The driven axle in a toy's foot joins a gear and two wheels. Stations are from the middle of the foot, along the axle.

Bearings are plain plastic bores of 2.2 mm, from 7.65 to 9.8 on both sides. The wheels' hubs start at ±10 and have blind bores of 1.92 mm, 5 mm deep. The gear occupies 1.9 to 7.2, with a bore of 2.32 mm. It is pushed on over one end of the axle and must stop exactly at 1.9. Between −1.3 and 1.0 another gear's rim passes 1.9 mm from the axis.

The motor can put 95 mN m through the gear, and one wheel may take it all. The whole robot weighs about 5 N and may stand on one wheel. Two go into each toy, which makes 200,000 a year. Dust and a trace of grease are normal.

The gear has to slide over a wheel's seat and still end up tight, so its own seat must be thicker. The axle is 2 mm at the bearings and wheels and 2.4 mm under the gear, which gives 0.08 mm of interference there. A collar 3.4 mm across, from station 1.2 to 1.9, stops the gear. It is also small enough to miss the rim that passes 1.9 mm from the axis.

At 95 mN m the 2 mm section sees 16 × 95 / (π × 2³) = 60 MPa in torsion. Soft cold-heading steel is ample.

Turning would waste time and steel at this volume. Heading starts from 2.4 mm wire, squeezes both ends down to 2 mm and upsets the collar. Smooth seats can't be trusted with 95 mN m, since plastic creeps and a smooth press fit slackens. So straight knurls of 24 ridges, rolled on after heading, carry the torque: 2.1 mm over the crests from 10.5 to 14.5 at both ends, which still pass the 2.2 mm bearings and the gear's bore, and 2.5 mm over the crests from 2.4 to 6.4 under the gear. The ridges stand 0.05 mm proud. If one wheel takes all the torque, they press on its polypropylene with 95 / (24 × 0.05 × 4 × 1.025) = 19 MPa, and it yields at about 30. The bearing lengths stay smooth. The axle is 30 mm long, so both wheels bottom on its ends, 0.2 mm clear of the bearings. Zinc keeps off rust.

CAD program (build123d, mm):

```python
"""Axle."""

import math
from build123d import *

LEAD_IN = 0.5
SHAFT_D = 2
AXLE_L = 30
GEAR_SEAT_D = 2.4
AXLE_COLLAR_D = 3.4
AXLE_COLLAR_T = 0.7
OUTPUT_Z = (1.9, 5.1, 7.2)
AXLE_RIDGES = 24
WHEEL_KNURL_D, WHEEL_KNURL_SPAN = 2.1, (10.5, 14.5)  # over the crests; passes the bearings and the gear's bore
GEAR_KNURL_D, GEAR_KNURL_SPAN = 2.5, (2.4, 6.4)


def outline(points, z=0, inset=0):
    """A closed outline through (x, y) or (x, y, corner radius), moved in by inset."""
    spots = [Vector(p[0], p[1], z) for p in points]
    hand = math.copysign(1, sum(a.X * b.Y - b.X * a.Y for a, b in zip(spots, spots[1:] + spots[:1])))
    corners = []
    for k, (spot, point) in enumerate(zip(spots, points)):
        before, after = spot - spots[k - 1], spots[(k + 1) % len(spots)] - spot
        a, b = before.normalized(), after.normalized()
        turn = math.atan2(a.cross(b).Z, a.dot(b))
        middle = Vector(0, 0, 1).cross((a + b).normalized())
        spot = spot + middle * (hand * inset / math.cos(turn / 2))
        if len(point) < 3 or abs(turn) < 1e-3:
            corners.append([spot])
            continue
        lead = abs(math.tan(turn / 2))
        radius = max(min(point[2], 0.47 * min(before.length, after.length) / lead) - inset * hand * math.copysign(1, turn), 0.1)
        corners.append([spot - a * radius * lead, spot + middle * math.copysign(radius / math.cos(turn / 2) - radius, turn), spot + b * radius * lead])
    edges = []
    for corner, following in zip(corners, corners[1:] + corners[:1]):
        edges += [Edge.make_three_point_arc(*corner)] if len(corner) == 3 else []
        edges.append(Edge.make_line(corner[-1], following[0]))
    return Wire(edges)


def turned(points, at=(0, 0, 0), axis=(0, 0, 1), x_dir=(0.6, 0.8, 0)):
    """A body of revolution from its profile (radius, height)."""
    return Plane(at, x_dir=x_dir, z_dir=axis) * Solid.revolve(Plane.XZ * Face(outline(points)), 360, Axis.Z)


def axle_profile(driven):
    r, half, seat, collar, (low, _, top) = SHAFT_D / 2, AXLE_L / 2, GEAR_SEAT_D / 2, AXLE_COLLAR_D / 2, OUTPUT_Z
    middle = [(r, low - AXLE_COLLAR_T), (collar, low - AXLE_COLLAR_T), (collar, low), (seat, low), (seat, top - LEAD_IN), (r, top)] * driven
    return [(0, -half), (r - 0.2, -half), (r, 0.35 - half), *middle, (r, half - 0.35), (r - 0.2, half), (0, half)]


def ring(count, radius, start=0):
    return [(radius * math.cos(a), radius * math.sin(a)) for k in range(count) for a in [math.radians(start + 360 * k / count)]]


def knurl(d, crests, z0, z1):
    """Straight ridges on a round of diameter d, with their crests on a larger one."""
    points = [p for pair in zip(ring(AXLE_RIDGES, crests / 2), ring(AXLE_RIDGES, d - crests / 2, 180 / AXLE_RIDGES)) for p in pair]
    return Solid.extrude(Face(outline(points, z0)), (0, 0, z1 - z0))


with BuildPart() as axle:
    add(turned(axle_profile(driven=True)))
    add(knurl(GEAR_SEAT_D, GEAR_KNURL_D, *GEAR_KNURL_SPAN))
    add([knurl(SHAFT_D, WHEEL_KNURL_D, *sorted(s * z for z in WHEEL_KNURL_SPAN)) for s in (-1, 1)])

result = axle.part
```
